We need the front of a rack power unit: it guards the fan and passes the handle's pull into the case. Datum: middle of the case's lower front edge; x right, y rearward, z up.

- Case inside: 71.5 x 38 mm, 1 mm walls. Top and floor each have a window, 39 mm wide about x 0 and open from the front edge to y 30.2, where fan and panel stand flush with the case's outside, z 0 to 40. M3 screws enter at top (29, 6), floor (±27, 7) and left wall (y 7, z 32).
- Fan, 40 mm, centred at z 20, seats at y 1.5. Holes 32 apart, bore 38, hub 22 and 1 mm behind the seat.
- Handle brackets: 3 mm rivets at x ±25, z 19. Each bracket pulls forward with 75 N, 5.25 mm inboard of its rivet.
- Lamp clips: 4.6 mm holes at x −26.7, z 28.4 and 34.7.
- Latch leaf, 0.8 x 11 mm, outer face x −33.4, z 19. It moves 4.1 mm right and must stop there. Its teeth start at y 6.5, below z 27.

100,000 a year, indoors.

The handle's pull acts beside the rivets and bends the sheet, so it is 1.5 mm S355, thicker and stronger than the case walls. It is blanked, flanged and domed, then pierced, so forming can't distort the holes; zinc plating covers the cut edges.

A flat guard would lie 1 mm from the fan's hub, so the guard is domed 3.7 mm forward. Two rings and eight spokes, 1.5 mm wide like the sheet for the punches' sake, leave about 710 mm² open against the fan's 750 mm² blade ring.

Flanges 12 mm deep lie inside the case. Clinch nuts in 4.2 mm holes give full M3 threads there. The left flange shrinks to 5 mm depth below z 27, which clears the latch teeth by 1.5 mm. The latch window is 4.9 mm wide, the leaf's thickness plus its travel, so its edge is the stop.

The part in FreeCAD (millimetres):

```python
"""Front panel."""

import math

import FreeCAD as App
import Part
from FreeCAD import Vector

W = 73.5
H = 40
T = 1
PANEL_T, PANEL_R = 1.5, 1.2  # the panel carries the handle's pull
OUT = W / 2
IN = W / 2 - T
WINDOW_W = 39
FLANGE = 12
M3_CLEAR = 3.2
PAIR_PLAY = 0.2  # rivets that go in as a pair through bent pieces, whose holes scatter

TOP_SCREW = (Vector(29, 6, H), Vector(0, 0, 1))
PANEL_SCREW_Y = 7
FLOOR_SCREWS = [(Vector(x, PANEL_SCREW_Y, 0), Vector(0, 0, -1)) for x in (-27, 27)]
PANEL_SCREW = (Vector(-OUT, PANEL_SCREW_Y, 32), Vector(-1, 0, 0))
FAN_PITCH = 32
FAN_HOLES = [(i * FAN_PITCH / 2, j * FAN_PITCH / 2) for i in (-1, 1) for j in (-1, 1)]
DOME_R, DOME_H, GUARD_R, GUARD_HUB_R, GUARD_RINGS, SPOKES = 19.5, 3.7, 19, 3, (9.8, 15.1), 8
GUARD_WEB = PANEL_T
LAMP_X = -26.7
LAMP_ZS = (34.7, 28.4)
LAMP_HOLE = 4.6
HANDLE_Z = 19
PIN_D = 3
BRACKET_RIVET_X = 25
LEAF_T = 0.8
LEAF_H = 11
LEAF_X = -33
TOOTH_YS = (6.5, 16)
LEAF_TRAVEL = 4.1
PANEL_BEND, RELIEF, TOP_FLANGE_X, FLOOR_FLANGE_X = PANEL_R + PANEL_T, 0.6, 24, 21
PANEL_X, PANEL_ZS = IN - PANEL_BEND, (T + PANEL_BEND, H - T - PANEL_BEND)
LEFT_FLANGE_Y, LEFT_FLANGE_ZS, TOP_FLANGE_END = TOOTH_YS[0] - 1.5, (27, 37), 34  # each nut lies 5 from its flange's edges
SIDE_FLANGES = [(1, (PANEL_ZS[0] + RELIEF, PANEL_ZS[1] - RELIEF)), (-1, (PANEL_ZS[0] + RELIEF, LEFT_FLANGE_ZS[1]))]
LEVEL_FLANGES = [(1, (TOP_FLANGE_X, PANEL_X - RELIEF)), (-1, (FLOOR_FLANGE_X, PANEL_X - RELIEF)), (-1, (RELIEF - PANEL_X, -FLOOR_FLANGE_X))]
PANEL_SCREWS, CLINCH_D = [TOP_SCREW, PANEL_SCREW, *FLOOR_SCREWS], 4.2
PANEL_HOLES = [(M3_CLEAR, [(x, H / 2 + z) for x, z in FAN_HOLES]), (LAMP_HOLE, [(LAMP_X, z) for z in LAMP_ZS]),
               (PIN_D + PAIR_PLAY, [(s * BRACKET_RIVET_X, HANDLE_Z) for s in (-1, 1)])]
LATCH_WINDOW, LATCH_WINDOW_AT = (LEAF_TRAVEL + LEAF_T, LEAF_H + 0.8), (LEAF_X + LEAF_TRAVEL / 2, HANDLE_Z)  # its edges stop the latch both ways
CUT_DEPTH = 4 * DOME_H


def block(xs, ys, zs):
    """A box between limits."""
    low, size = zip(*[(a, b - a) for a, b in (xs, ys, zs)])
    return Part.makeBox(*size, Vector(*low))


def about(middle, size):
    return middle - size / 2, middle + size / 2


def rod(r, x, z):
    """A cylinder along y, right through the panel."""
    return Part.makeCylinder(r, CUT_DEPTH, Vector(x, -CUT_DEPTH / 2, z), Vector(0, 1, 0))


def folded(placement, outer, s, width):
    """A flange folded back from the panel, its outer face at outer, on the side s."""
    bend, inner = outer - s * PANEL_BEND, outer - s * PANEL_T

    def halfway(r):
        return Vector(bend + s * r * math.sqrt(0.5), PANEL_BEND - r * math.sqrt(0.5), 0)

    profile = Part.Wire([
        Part.Arc(Vector(bend, 0, 0), halfway(PANEL_BEND), Vector(outer, PANEL_BEND, 0)).toShape(),
        Part.makePolygon([
            Vector(outer, PANEL_BEND, 0),
            Vector(outer, FLANGE, 0),
            Vector(inner, FLANGE, 0),
            Vector(inner, PANEL_BEND, 0),
        ]),
        Part.Arc(Vector(inner, PANEL_BEND, 0), halfway(PANEL_R), Vector(bend, PANEL_T, 0)).toShape(),
        Part.makePolygon([
            Vector(bend, PANEL_T, 0),
            Vector(bend - s, PANEL_T, 0),
            Vector(bend - s, 0, 0),
            Vector(bend, 0, 0),
        ]),
    ])
    flange = Part.Face(profile).extrude(Vector(0, 0, width))
    flange.Placement = placement
    return flange


def guard_openings():
    """The fan guard's openings, between two rings and the spokes."""
    openings = rod(GUARD_R, 0, H / 2).cut(rod(GUARD_HUB_R, 0, H / 2))
    for r in GUARD_RINGS:
        openings = openings.cut(rod(r + GUARD_WEB / 2, 0, H / 2).cut(rod(r - GUARD_WEB / 2, 0, H / 2)))
    spoke = block(about(0, 2 * DOME_R), about(0, CUT_DEPTH), about(H / 2, GUARD_WEB))
    for i in range(SPOKES // 2):
        openings = openings.cut(spoke.rotated(Vector(0, 0, H / 2), Vector(0, 1, 0), i * 360 / SPOKES))
    corners = [e for e in openings.Edges if isinstance(e.Curve, Part.Line) and abs(e.Curve.Direction.y) > 0.999]
    return openings.makeFillet(0.4, corners)


def make_dome(inset):
    """The guard's front face, or with an inset the one behind it, filled up to the panel's plane."""
    sphere = (DOME_R**2 + DOME_H**2) / (2 * DOME_H)
    middle = Vector(DOME_R / 2, inset + sphere - DOME_H - math.sqrt(sphere**2 - (DOME_R / 2) ** 2), H / 2)
    centre = Vector(0, inset, H / 2)
    rim = Vector(DOME_R, inset, H / 2)
    top = Vector(0, inset - DOME_H, H / 2)
    profile = Part.Wire([
        Part.LineSegment(centre, rim).toShape(),
        Part.Arc(rim, middle, top).toShape(),
        Part.LineSegment(top, centre).toShape(),
    ])
    return Part.Face(profile).revolve(Vector(0, 0, H / 2), Vector(0, 1, 0), 360)


t = PANEL_T
panel = (
    block(about(0, 2 * PANEL_X), (0, t), PANEL_ZS)
    .fuse(block(about(0, WINDOW_W - 0.6), (0, t), (0, H)))
    .fuse(block((RELIEF - PANEL_X, TOP_FLANGE_X - 1.5), (0, t), (PANEL_ZS[1], H - T - 0.3)))
)
for s, (low, high) in SIDE_FLANGES:
    panel = panel.fuse(folded(App.Placement(Vector(0, 0, low), App.Rotation()), s * IN, s, high - low))
for s, (left, right) in LEVEL_FLANGES:
    z = H / 2 + s * (H / 2 - T)
    turned = App.Placement(Vector(right, 0, 0), App.Rotation(Vector(0, 1, 0), -90))
    panel = panel.fuse(folded(turned, z, s, right - left))
panel = panel.cut(block((-IN, t - IN), (LEFT_FLANGE_Y, FLANGE), (0, LEFT_FLANGE_ZS[0])))  # clear of the latch's teeth
panel = panel.fuse(block((TOP_FLANGE_X, TOP_FLANGE_END), (PANEL_BEND, FLANGE), (H - T - t, H - T)))
panel = panel.fuse(make_dome(0)).cut(make_dome(t)).removeSplitter()

panel = panel.cut(guard_openings())
for d, points in PANEL_HOLES:
    for x, z in points:
        panel = panel.cut(rod(d / 2, x, z))
panel = panel.cut(block(about(LATCH_WINDOW_AT[0], LATCH_WINDOW[0]), about(0, CUT_DEPTH), about(LATCH_WINDOW_AT[1], LATCH_WINDOW[1])))
for at, outward in PANEL_SCREWS:
    panel = panel.cut(Part.makeCylinder(CLINCH_D / 2, T + t, at, outward * -1))

result = panel
Part.show(result)
```
